Design the back wall of a rack-mounted pump controller, 1,500 a year. Seen from behind, y runs right from centre, z up from the underside, x forward from its outer face.

- Fan: 76 bore, M4 on 71.5 square, at (-5, 66.5); its lead enters at (39, 42.4).
- Round sockets, each pushed with 100 N: 25.4 tail, M3 on 27 square, at (-64.5, 57.5) and (54.5, 64); 31.8 tail, M3 on 31.8 square, at (72.5, 25).
- Breaker: 30 x 14.5, screws 38 apart, (-69, 90.5).
- Openings: 54.5 x 20 at (-60.5, 13.6); 33.5 x 17 at (-9.7, 14.4); 22 round at (79.5, 92.5); 13 round at (-83, 33.5).
- Deck behind it: M3 at (-71.5, 33.5), (45, 33.5).
- Side panels, inside y ±95.5, and cover legs: M3 at x 10, z 20, 76, 100. The side panels' lower lips reach in under the wall, up to z 1.5.
- Cover underside z 109.5: M4 at x 11, y 49.5.

It is earthed by its own wire.

The plug push decides the material. Galvanised steel, 1.5 mm thick, bends a third as far as aluminium of the same thickness. At this volume it is turret punched and folded, then powder coated with the earth stud's seat and the screw seats masked for earthing.

Two side flanges, 100 mm high and 20 mm deep, stiffen the upright edges and take the side and cover screws. A 22 mm wide tab at the top takes the cover's M4 screw, with a relief each side so that the bend does not tear. Holes for clinch nuts let the fan and round sockets be screwed on from outside, with no loose nut behind. The socket tails get 0.6 mm of clearance on diameter.

A slot 2 mm wide joins the lead's 6 mm hole to the fan bore. The fan's plug passes through the bore, and its wires then slide along the slot to the hole. An M4 stud hole in the right flange takes the earth wire.

The 54.5 x 20 opening runs out through the lower edge, as a notch 21.8 mm high. Closed, it would leave a strip only 1.8 mm wide along that edge, where punching wants about 3 mm, twice the thickness; the strip would bow and bend in handling.

CAD program (FreeCAD, mm):

```python
"""Rear panel.

Here x runs rearward from the back of the case's front panel, so the outer face is at x = 403 and the brief's x 10 is 393; y and z are the brief's.
"""

import math

import FreeCAD as App
import Part
from FreeCAD import Vector

LENGTH, WIDTH, HEIGHT = 403, 194, 111
SKIN, BACK = 1.5, 1.5  # thickness and inside bend radius of covers and rear panel
INSIDE = WIDTH / 2 - SKIN
CEILING = HEIGHT - SKIN
FLANGE = 20
FLANGE_HEIGHT = 100
RELIEF = 3
PLAY = 0.3
TOP_SCREWS = [(8, 0), (392, 49.5)]
TAB_Y, TAB_WIDTH, TAB_RELIEF = 47, 22, 2
COVER_SCREWS = [(x, 100) for x in (10, LENGTH - 10)]  # (x, z) on both sides
SIDE_SCREWS = [(x, z) for x in (10, LENGTH - 10) for z in (20, 76)] + [(x, 11) for x in (75, LENGTH / 2, LENGTH - 75)]
CLEAR = {2.5: 2.7, 3: 3.4, 4: 4.5}  # holes by thread size
CLINCH = {3: 4.2, 4: 5.4}
FAN_AT = (-5, 66.5)
FAN_PITCH = 71.5
FAN_BORE = 76
SWITCH_AT = (-69, 90.5)
SWITCH_WINDOW = (30, 14.5)
SWITCH_PITCH = 38
MAINS_AT, MOTOR_AT, BEARING_AT = (-64.5, 57.5), (54.5, 64), (72.5, 25)
SHELL_18 = dict(flange=35, pitch=27, barrel=28.6, tail=25.4, insert=19.5)  # MIL-DTL-5015
SHELL_22 = dict(flange=39.7, pitch=31.8, barrel=34.9, tail=31.8, insert=28, bayonets=3)  # MIL-DTL-26482
RECEPTACLES = [(MAINS_AT, SHELL_18), (MOTOR_AT, SHELL_18), (BEARING_AT, SHELL_22)]
PLUG_AT, PLUG_HOLE = (79.5, 92.5), 22
BUSH_AT, BUSH_HOLE, BUSH_SLOT = (39, 42.4), 6, (18, 2)  # a slot behind the fan joins it to the fan's bore
REMOTE_AT, REMOTE_NOTCH = (-60.5, 11.8), (54.5, 23.6)  # the brief's 54.5 x 20 opening, cut from z 0 so that it runs out through the lower edge
RS485_AT = (-9.7, 14.4)
RS485_WINDOW = (33.5, 17)
EARTH_AT, EARTH_WINDOW, DECK_SCREWS = (-83, 33.5), 13, [(-71.5, 33.5), (45, 33.5)]
REAR_STUD = (LENGTH - 10, 88)  # (x, z) on the rear panel's right flange
FORE = Vector(-1, 0, 0)
DOWN = Vector(0, 0, -1)


def pair(at, pitch):
    return [(at[0] + side * pitch / 2, at[1]) for side in (-1, 1)]


def square(at, pitch):
    return [(at[0] + i * pitch / 2, at[1] + j * pitch / 2) for i in (-1, 1) for j in (-1, 1)]


FAN_SCREWS, SWITCH_SCREWS = square(FAN_AT, FAN_PITCH), pair(SWITCH_AT, SWITCH_PITCH)
SHELL_SCREWS = [point for at, shell in RECEPTACLES for point in square(at, shell["pitch"])]
BUSH_SLOT_AT = (BUSH_AT[0] - BUSH_SLOT[0] / 2, BUSH_AT[1])
CHASSIS_NUTS = [point for point in SIDE_SCREWS + COVER_SCREWS if point[0] < LENGTH - FLANGE]
REAR_NUTS = [point for point in SIDE_SCREWS + COVER_SCREWS if point not in CHASSIS_NUTS]
REAR_WINDOWS = [(SWITCH_AT, SWITCH_WINDOW), (REMOTE_AT, REMOTE_NOTCH), (RS485_AT, RS485_WINDOW)]
REAR_HOLES = [(CLINCH[4], FAN_SCREWS), (CLINCH[3], SHELL_SCREWS), (CLEAR[3], SWITCH_SCREWS + DECK_SCREWS), (BUSH_HOLE, [BUSH_AT]),
              (EARTH_WINDOW, [EARTH_AT]), (PLUG_HOLE, [PLUG_AT]), *[(shell["tail"] + 0.6, [at]) for at, shell in RECEPTACLES], (FAN_BORE, [FAN_AT])]


def pad(sides, at):
    """A box as thick as the rear panel and in its place, centred at (y, z)."""
    return Part.makeBox(BACK, sides[0], sides[1], Vector(LENGTH - BACK, at[0] - sides[0] / 2, at[1] - sides[1] / 2))


def flange(corner, back, leg, width, reach, t):
    """A right-angle bend and its leg; corner is the middle of the outer mould line, back points into the plate."""
    across = back.cross(leg)
    start = corner - across * (width / 2)

    def at(x, y):
        return start + back * x + leg * y

    inner = 2 * t - t * math.sqrt(0.5)
    outer = 2 * t - 2 * t * math.sqrt(0.5)
    section = Part.Wire([
        Part.makePolygon([at(2 * t, 0), at(4 * t, 0), at(4 * t, t), at(2 * t, t)]).Edges[0],
        Part.LineSegment(at(4 * t, 0), at(4 * t, t)).toShape(),
        Part.LineSegment(at(4 * t, t), at(2 * t, t)).toShape(),
        Part.Arc(at(2 * t, t), at(inner, inner), at(t, 2 * t)).toShape(),
        Part.LineSegment(at(t, 2 * t), at(t, reach)).toShape(),
        Part.LineSegment(at(t, reach), at(0, reach)).toShape(),
        Part.LineSegment(at(0, reach), at(0, 2 * t)).toShape(),
        Part.Arc(at(0, 2 * t), at(outer, outer), at(2 * t, 0)).toShape(),
    ])
    return Part.Face(section).extrude(across * width)


part = pad((2 * (INSIDE - RELIEF), CEILING - SKIN - 2 * PLAY), (0, HEIGHT / 2))
part = part.cut(pad((TAB_WIDTH + 2 * TAB_RELIEF, 2 * RELIEF), (TAB_Y, CEILING)))
flanges = [flange(Vector(LENGTH, TAB_Y, CEILING), DOWN, FORE, TAB_WIDTH, FLANGE, BACK)]
for side in (-1, 1):
    flanges.append(flange(Vector(LENGTH, side * INSIDE, HEIGHT / 2), Vector(0, -side, 0), FORE, FLANGE_HEIGHT, FLANGE, BACK))
part = part.multiFuse(flanges).removeSplitter()

for at, window in [*REAR_WINDOWS, (BUSH_SLOT_AT, BUSH_SLOT)]:
    part = part.cut(pad(window, at))
for diameter, points in REAR_HOLES:
    for y, z in points:
        part = part.cut(Part.makeCylinder(diameter / 2, BACK, Vector(LENGTH - BACK, y, z), Vector(1, 0, 0)))
for x, z in REAR_NUTS:
    part = part.cut(Part.makeCylinder(CLINCH[3] / 2, 2 * INSIDE, Vector(x, -INSIDE, z), Vector(0, 1, 0)))
part = part.cut(Part.makeCylinder(4 / 2, INSIDE, Vector(REAR_STUD[0], 0, REAR_STUD[1]), Vector(0, 1, 0)))
for x, y in TOP_SCREWS[1:]:
    part = part.cut(Part.makeCylinder(CLINCH[4] / 2, BACK, Vector(x, y, CEILING - BACK)))

result = part.removeSplitter()
Part.show(result)
```
